At the terminal end of a drum motor, this part closes the stator casing, supports the rotor's tail and grips the hollow fixed shaft that carries the leads out. From the casing's face, with its 184 x 5 mm spigot bore and four M10 threads, the first at 45°, on a 208 mm circle, a 6206 (62 x 16 mm) lies 2 to 18 mm inside the motor with a 2.8 mm wave washer behind it, and enters its seat unseen in assembly; outward, the shaft, 50.055 mm with a 14 mm key, runs from 47 mm to its shoulder at 105 mm. The leads from the coil ends need a 22 mm hole for their rubber bush to reach the shaft's inner end from above, and the earth lead has an M5 lug; oil surrounds everything, bending is 480 N m, starting torque 843 N m, and 1,500 a year.

The shaft's shoulder stands 105 mm beyond the casing, so a cone with an 8 mm wall leads the bending from the bolts on the 208 mm circle to the hub. It also leaves a room inside for the leads, which enter the hub through a 22 mm hole 29 mm from the joint, short of the shaft's end at 47 mm.

Two windows, 36 mm wide, open the cone above and below. Oil passes through them, and the upper one lets in the drill for the leads' hole and later the bush.

The part is sand cast round a core. Straight sides on the earth screw's post, up to 35 mm long, would tear the sand; they have 1.5° of draft, which widens the post as cast from 14 mm at its end to about 16 mm at the cone. It is ductile iron because the shaft, 0.055 mm tight, keeps the hub in tension. Spigot, bearing seat and hub bore are turned in one chucking, so rotor, stator and shaft share an axis. The seat's mouth tapers over 3 mm to find the bearing. A sunk seat with an M5 thread takes the earth screw.

The part in CadQuery (millimetres):

```python
"""Rear flange. Origin in the face that lies on the stator casing; the hub runs up from there. A long lead-in finds the rotor's bearing."""

import math
import cadquery as cq

shaft_hub_d = 50
shaft_hub_length = 58
shaft_key = (14, 9, 50, 5.5, 3.8)  # DIN 6885: width, height, length, depth in shaft and in hub
keyway_fillet = 0.5
cast_draft, cast_stock, cast_fillet = 1.5, 2.5, 3
flange_d, flange_thickness, spigot_d, spigot_play, spigot_length, spigot_bore = 202, 14, 184, 0.02, 4, 168  # H7/j6
lug_count = 4
lug_circle = 208
lug_d = 24
spot_face_d, spot_face_depth, seat_lead = 30, 2, 1
clip_edge = 7
set_screw_depth = shaft_hub_length / 2
casing_length = 250
rotor_rear_bearing = (30, 62, 16)
wave_height = 2.8
rear_hub_d, rear_hub_length, rear_boss_length, cone_length, cone_wall = 78, 105, 25, 68, 8
window_width, window_radius = 36, 50
lead_hole_d = 22
lead_hole_depth = 29
earth_post_radius, earth_post_angle, earth_post_d = 75, 45, 14
earth_seat_d, earth_seat_depth = 16, 4  # the seat is sunk, to keep the screw 7 from the sleeved joints on the coil ends
earth_thread_depth = 10
clearance = {3: 3.4, 4: 4.5, 5: 5.5, 6: 6.6, 10: 11}
pitch = {2.5: 0.45, 3: 0.5, 4: 0.7, 5: 0.8, 6: 1, 10: 1.5}
casing_z = casing_length / 2
rotor_rear_z = -(casing_z - rear_boss_length + clip_edge)


def tan(degrees):
    return math.tan(math.radians(degrees))


def polar(radius, degrees, z=0):
    return cq.Vector(radius * math.cos(math.radians(degrees)), radius * math.sin(math.radians(degrees)), z)


def spaced(count, start=0):
    return [start + 360 * k / count for k in range(count)]


def outline(*corners):
    """A sketch through corners (u, v), or (u, v, radius) where one is rounded."""
    sketch = cq.Sketch().polygon([c[:2] for c in (*corners, corners[0])])
    for u, v, *radius in corners:
        if radius:
            sketch.vertices(cq.selectors.NearestToPointSelector((u, v, 0))).fillet(radius[0]).reset()
    return sketch


def turned(*corners):
    """A round piece, from half its section through corners (r, z)."""
    return cq.Workplane("XZ").placeSketch(outline(*corners)).revolve(360, (0, 0, 0), (0, 1, 0))


def tapped(d, depth):
    """The room of a tapped blind hole above z = 0, with the drill's point and the thread at its major diameter."""
    drill = round(d - pitch[d], 1) / 2
    end = depth + 3 * pitch[d]
    return turned((0, 0), (d / 2, 0), (d / 2, depth), (drill, depth), (drill, end), (0, end + drill / tan(118 / 2)))


lug_angles = spaced(lug_count, 180 / lug_count)
lugs = [polar(lug_circle / 2, angle) for angle in lug_angles]


def eared_outline(z, inset=0):
    """The outline at height z of a flange with ears for the casing's bolts, moved inward by the inset."""
    rim, ear, hollow = flange_d / 2 - inset, lug_d / 2 - inset, 2 * cast_fillet + inset
    to_lug, to_hollow, between = lug_circle / 2, rim + hollow, ear + hollow
    turn = math.degrees(math.acos((to_lug**2 + to_hollow**2 - between**2) / (2 * to_lug * to_hollow)))
    middle, edges = polar(0, 0, z), []
    for angle in lug_angles:
        lug = polar(to_lug, angle, z)
        sides = []
        for side in (-turn, turn):
            centre = polar(to_hollow, angle + side, z)
            to_ear = (lug - centre).normalized()
            halfway = ((middle - centre).normalized() + to_ear).normalized()
            sides.append((polar(rim, angle + side, z), centre + halfway * hollow, centre + to_ear * hollow))
        (a, b, c), (f, e, d) = sides
        edges += [
            cq.Edge.makeThreePointArc(a, b, c),
            cq.Edge.makeThreePointArc(c, polar(to_lug + ear, angle, z), d),
            cq.Edge.makeThreePointArc(d, e, f),
            cq.Edge.makeThreePointArc(f, polar(rim, angle + 180 / lug_count, z), polar(rim, angle + 360 / lug_count - turn, z)),
        ]
    return cq.Wire.assembleEdges(edges)


def eared_flange():
    """A cast flange with ears for the casing's bolts, drafted from the parting."""
    inset = (flange_thickness + cast_stock) * tan(cast_draft)
    return cq.Workplane(obj=cq.Solid.makeLoft([eared_outline(-cast_stock), eared_outline(flange_thickness, inset)], True))


def bolt_seat(thickness):
    """The room of an M10 clearance hole through a cast plate on z = 0, with its spot face."""
    seat = thickness - spot_face_depth
    return turned((0, -1), (clearance[10] / 2, -1), (clearance[10] / 2, seat), (spot_face_d / 2, seat), (spot_face_d / 2, thickness + 10), (0, thickness + 10))


def cut_flange(body):
    """Machines such a flange: its face, its spigot, and the bolts' holes and seats."""
    spigot, below = (spigot_d - spigot_play) / 2, -spigot_length - 2 * cast_stock
    inner = earth_post_radius - earth_post_d
    body = body.cut(turned(
        (inner, below), (inner, -spigot_length), (spigot - 0.5, -spigot_length), (spigot, 0.5 - spigot_length),
        (spigot, 0), (flange_d, 0), (flange_d, below),
    ))
    for lug in lugs:
        body = body.cut(bolt_seat(flange_thickness).translate(lug))
    return body


def cut_hub(body, top):
    """Machines the hub of a fixed shaft: its face, the bore with lead-in and keyway, and the M10 set screw over the key."""
    bore = shaft_hub_d / 2
    half, reach = shaft_key[0] / 2, bore + shaft_key[4]
    keyway = outline((0, -half), (reach, -half, keyway_fillet), (reach, half, keyway_fillet), (0, half))
    return (
        body
        .cut(turned(
            (0, -cast_stock), (bore, -cast_stock), (bore, top - seat_lead), (bore + seat_lead, top),
            (shaft_hub_d, top), (shaft_hub_d, top + 2 * cast_stock), (0, top + 2 * cast_stock),
        ))
        .cut(cq.Workplane("XY", origin=(0, 0, -cast_stock)).placeSketch(keyway).extrude(top + 2 * cast_stock))
        .cut(cq.Workplane("YZ", origin=(0, 0, top - set_screw_depth)).circle(5).extrude(shaft_hub_d))
    )


earth_post = polar(earth_post_radius, earth_post_angle)
earth_seat = earth_post + cq.Vector(0, 0, earth_seat_depth)
rear_seat_floor = rotor_rear_bearing[2] + wave_height - rotor_rear_z - casing_z
rear_hub_root = rear_hub_d / 2 + (rear_boss_length + cast_stock + cone_length - 1.5 * cone_wall) * tan(cast_draft)


def rear_room():
    """The room inside the cone, out to the middle of its wall."""
    middle, spigot_end = (spigot_bore + spigot_d) / 4, -spigot_length - cast_stock
    return turned((0, spigot_end), (middle, spigot_end), (middle, flange_thickness), (rear_hub_d / 2, cone_length - cone_wall / 2), (0, cone_length - cone_wall / 2))


def rear_casting():
    """A cone from the flange to the hub, with a window above and below for oil, and for the drill that makes the leads' hole."""
    hub, rim, top, foot = rear_hub_d / 2, spigot_bore / 2, rear_hub_length + cast_stock, -rear_boss_length - cast_stock
    bore, spigot, spigot_end, skirt = shaft_hub_d / 2 - cast_stock, spigot_d / 2 + cast_stock, -spigot_length - cast_stock, spigot_bore / 2 + 1.25 * cone_wall
    # the earth post's draft widens it toward the cone
    post_middle, post_root_d = polar(earth_post_radius + earth_post_d / 2, earth_post_angle), earth_post_d + 2 * cone_length * tan(cast_draft)
    post = (
        cq.Workplane("XY", origin=(0, 0, spigot_end))
        .pushPoints([post_middle])
        .slot2D(2 * earth_post_d, earth_post_d, earth_post_angle)
        .workplane(offset=cone_length)
        .pushPoints([post_middle])
        .slot2D(earth_post_d + post_root_d, post_root_d, earth_post_angle)
        .loft(ruled=True)
        .intersect(rear_room())
    )
    opening = cq.Workplane("XY", origin=(0, 0, -2 * cast_stock)).circle(spigot_d / 2 - cast_fillet).extrude(flange_thickness + 4 * cast_stock)
    cone = turned(
        (bore, foot), (hub, foot), (rear_hub_root, cone_length - 1.5 * cone_wall, cast_fillet), (rim - 1, flange_thickness, 6), (rim, spigot_end), (spigot, spigot_end), (spigot + 2, -cast_stock, cast_fillet),
        (flange_d / 2 - 1, -cast_stock), (flange_d / 2 - 1, flange_thickness), (skirt, flange_thickness, 4), (hub + (top - cone_length) * tan(cast_draft), cone_length, 12), (hub, top), (bore, top),
    )
    casting = post.union(eared_flange().cut(opening)).union(cone)

    # the curved edges around the earth post are those where it meets the cone
    casting = (
        casting.edges()
        .filter(lambda e: e.geomType() not in ("LINE", "CIRCLE")
                and math.hypot(e.Center().x - earth_post.x, e.Center().y - earth_post.y) < earth_post_d)
        .fillet(cast_fillet)
    )

    window = cq.Sketch().rect(window_width, flange_d - window_radius).vertices().fillet(12).reset()
    window_y = (window_radius + flange_d) / 2
    windows = (
        cq.Workplane(cq.Plane(origin=(0, 0, cone_length), xDir=(1, 0, 0), normal=(0, 0, -1)))
        .pushPoints([(0, window_y), (0, -window_y)])
        .placeSketch(window)
        .extrude(cone_length - flange_thickness, taper=cast_draft)
    )
    return casting.cut(windows)


seat, mouth = rotor_rear_bearing[1] / 2, -rear_boss_length
flange = rear_casting().cut(cq.Workplane("XY", origin=(0, 0, mouth)).circle(rear_hub_d).extrude(-2 * cast_stock))
flange = cut_flange(flange)
flange = cut_hub(flange, rear_hub_length)
flange = flange.cut(turned((0, mouth), (seat + seat_lead, mouth), (seat, mouth + 3 * seat_lead), (seat, rear_seat_floor), (0, rear_seat_floor)))
flange = flange.cut(cq.Workplane("XZ", origin=(0, 0, lead_hole_depth)).circle(lead_hole_d / 2).extrude(-rear_hub_root))
flange = flange.cut(cq.Workplane("XY", origin=earth_seat.toTuple()).circle(earth_seat_d / 2).extrude(-earth_seat_depth - 2 * spigot_length))
flange = flange.cut(tapped(5, earth_thread_depth).translate(earth_seat))

result = flange
```
